Each of these holds one pushwheel switch of a time relay, and three stand side by side at 8 mm pitch in a front opening 22.3 mm high, whose seat is 11.5 mm ahead of the wheel's axle. From that axle, it carries an 18 mm wheel with a 2.6 mm bore; two buttons, 2.4 mm high and 3.4 mm wide, 8 mm above and below; a detent with a 1.8 mm pivot hole, 8.0 mm behind and 4.1 mm below; 2.3 mm springs at heights of 0 and ±8.55 mm, ending 19.8 mm behind; a window 7.4 x 6.0 x 1.05 mm in front; and a 0.8 mm code board with a 1.7 mm hole on the axle and two of 1.8 mm, 16.5 mm behind and 4.4 mm above and below. A 30 N push on a button enters this board 8.55 mm off the axle; the front is IP40, and 150,000 are made yearly.

Every moving part must drop in from one side, so the housing is a tray, 7.2 mm thick, and the code board is its lid. Together they make the 8 mm pitch. ABS moulds well in walls of about 1 mm and can be heat staked.

- **Axle, 2.4 mm:** its 1.6 mm end passes through the board and is staked. It can't take a 30 N push alone: 6.65 mm from its root to the middle of the board, this would bend it with 30 × 6.65 / 1.36 = 147 MPa, and ABS yields near 45 MPa. It gives instead, and 0.05 mm further on the board meets the peg nearer the button. The push passes 8.55 - 4.4 = 4.15 mm outside that peg, which leaves the axle 30 × 4.15 / 16.5 = 7.5 N, or 37 MPa in bending. It holds, with little to spare.
- **Pegs:** two go through the board into hexagonal holes in the neighbour, whose flats they crush. The one that stops the board carries √(30² + 7.5²) = 31 N, or 15 MPa in shear. A recess there clears the staked head.
- **Front:** the button openings leave 0.12 mm a side, far below IP40's 1 mm. The sight opening flares forward, so the numeral can be read at an angle.
- **Inside:** ribs guide the buttons, and raised blocks form channels that keep the springs in line.

A slide forms the front openings.

The part in CadQuery (millimetres):

```python
"""Switch housing. Its origin is on the wheel's axle, at the middle of the pitch: X runs back, Y up, Z along the axle to the code board."""

import math
import cadquery as cq

DRAFT = 0.5
PITCH = 8
FLANGE_H = 24
FLANGE_T = 1.5
BEVEL_W, BEVEL_H, BEVEL_DEPTH, SIGHT_W, SIGHT_H = 5.3, 10.8, 1.2, 3.5, 6
BUTTON_W = 3.4
BUTTON_H = 2.4
BUTTON_UP = 8
BUTTON_PLAY = 0.12
INSIDE, BACK, BODY_H, WALL = -11.5, 19.8, 22, 1.1
FRONT, ROOF = INSIDE - FLANGE_T, BODY_H / 2 - WALL
CODE_T = 0.8
FLOOR, LID = -3.05, PITCH / 2 - CODE_T
BLADE_TOP = -1.85
AXLE_D = 2.4
PEG_BOSS = 3.15
PEG_D = 1.6
PEG_L = 1.8
PEG_GRIP = 0.1
PEG_LEAD = 0.25
PEGS = [(16.5, 4.4), (16.5, -4.4)]  # each crushes the six flats of its hole, and holds the row of switches together until it is in the front opening
RIVET_D, RIVET_TOP, RIVET_H = 2.3, 1.5, 0.45  # the axle's end, drawn as staked over the code board; it is moulded as a straight post, 0.64 mm proud of the board
POSITIONS = 10
STEP = 360 / POSITIONS
STAR_R = 4.3
TOOTH_R = 0.2
STROKE = 3
STEM_LOW = 7.3
DETENT_ARM = 8
PIVOT_D = 1.6
DETENT_PLACE = cq.Location((0, 0, 0), (0, 0, 1), STEP)  # the detent's nose lies in this gap between the wheel's teeth, and its pivot on the tangent there
PIVOT = (DETENT_PLACE * cq.Location((STAR_R - TOOTH_R, -DETENT_ARM, 0))).toTuple()[0][:2]
SEAT = 10.8
CHANNEL_TOP = -1
SPRING_D = 2.3
PANE_H = 7.4
PANE_T = 1.05


def at(z):
    return cq.Workplane("XY", origin=(0, 0, z))


def box(z, x0, x1, y0, y1):
    """A rectangle between limits."""
    return at(z).center((x0 + x1) / 2, (y0 + y1) / 2).rect(abs(x1 - x0), abs(y1 - y0))


def lean(z):
    """How far the draft has moved a wall at this height."""
    return (z - FLOOR) * math.tan(math.radians(DRAFT))


groove = INSIDE + PANE_T + 0.2
embed = INSIDE - FLANGE_T / 2  # the body reaches this far into the flange
bottom = -PITCH / 2

flange = (
    cq.Workplane("XZ")
    .polyline([
        (FRONT, bottom),
        (INSIDE - lean(bottom), bottom),
        (INSIDE - lean(PITCH / 2), PITCH / 2),
        (FRONT, PITCH / 2),
    ])
    .close()
    .extrude(FLANGE_H / 2, both=True)
    .faces("<X").edges("|Z").fillet(0.4)
)

side = BODY_H / 2 - lean(bottom)
body = box(bottom, embed, BACK + WALL - lean(bottom), -side, side).extrude(PITCH / 2 + LID, taper=DRAFT)
side = ROOF + lean(LID)
pocket = box(LID, FRONT, BACK + lean(LID), -side, side).extrude(FLOOR - LID, taper=DRAFT)

# groove for the window
rail = (
    box(FLOOR, embed, groove + WALL / 2, PANE_H / 2 + 0.1, PANE_H / 2 + 0.1 + WALL)
    .extrude(LID - FLOOR, taper=DRAFT)
    .union(
        box(FLOOR, groove, groove + WALL, SIGHT_H / 2 + 0.1, PANE_H / 2 + 0.1 + WALL)
        .extrude(LID - FLOOR, taper=DRAFT)
    )
)
axle = at(FLOOR).circle(AXLE_D / 2).extrude(LID - FLOOR, taper=DRAFT)
housing = body.cut(pocket).union(flange).union(rail).union(rail.mirror("XZ")).union(axle)
for x, y in PEGS:
    housing = housing.union(
        at(FLOOR).center(x, y).circle(PEG_BOSS / 2).extrude(LID - FLOOR, taper=DRAFT)
    )

# guides of the buttons
guide = box(FLOOR, 2, BACK + 0.5, STEM_LOW - 1.1, STEM_LOW - 0.1).extrude(BLADE_TOP - FLOOR - 0.05)
housing = housing.union(guide).union(guide.mirror("XZ"))

# the detent's pivot
housing = housing.union(at(FLOOR).center(*PIVOT).circle(PIVOT_D / 2).extrude(BLADE_TOP - FLOOR + 0.1))

# the springs lie in channels beside these
channel = box(
    FLOOR, SEAT + STROKE + 0.5, BACK + 0.5, SPRING_D / 2 + 0.4, STEM_LOW - 0.1
).extrude(CHANNEL_TOP - FLOOR)
housing = housing.union(channel).union(channel.mirror("XZ"))

# sight and buttons
bevel = (
    cq.Workplane("YZ", origin=(FRONT, 0, 0))
    .rect(BEVEL_H, BEVEL_W)
    .workplane(offset=BEVEL_DEPTH)
    .rect(SIGHT_H, SIGHT_W)
    .loft(combine=True)
)
sight = cq.Workplane("YZ", origin=(FRONT, 0, 0)).rect(SIGHT_H, SIGHT_W).extrude(FLANGE_T)
buttons = (
    cq.Workplane("YZ", origin=(FRONT, 0, 0))
    .pushPoints([(-BUTTON_UP, 0), (BUTTON_UP, 0)])
    .rect(BUTTON_H + 2 * BUTTON_PLAY, BUTTON_W + 2 * BUTTON_PLAY)
    .extrude(FLANGE_T)
)
housing = housing.cut(bevel).cut(sight).cut(buttons)

# through the code board into the next module
pegs = at(LID).pushPoints(PEGS).circle(PEG_D / 2).extrude(CODE_T + PEG_L)
housing = housing.union(pegs).faces(">Z").edges().chamfer(PEG_LEAD)
holes = (
    at(bottom)
    .pushPoints(PEGS)
    .polygon(6, (PEG_D - PEG_GRIP) / math.cos(math.pi / 6))
    .extrude(PEG_L + 1)
)
housing = housing.cut(holes)

# room for the neighbour's staked head
room = cq.Solid.makeCone(RIVET_D / 2 + 0.15, RIVET_TOP / 2, RIVET_H + 0.15, pnt=cq.Vector(0, 0, bottom))
head = cq.Solid.makeCone(RIVET_D / 2, RIVET_TOP / 2, RIVET_H, pnt=cq.Vector(0, 0, PITCH / 2))
housing = (
    housing.cut(cq.Workplane(obj=room))
    .union(at(LID).circle(PEG_D / 2).extrude(CODE_T))
    .union(cq.Workplane(obj=head))
)

result = housing
```
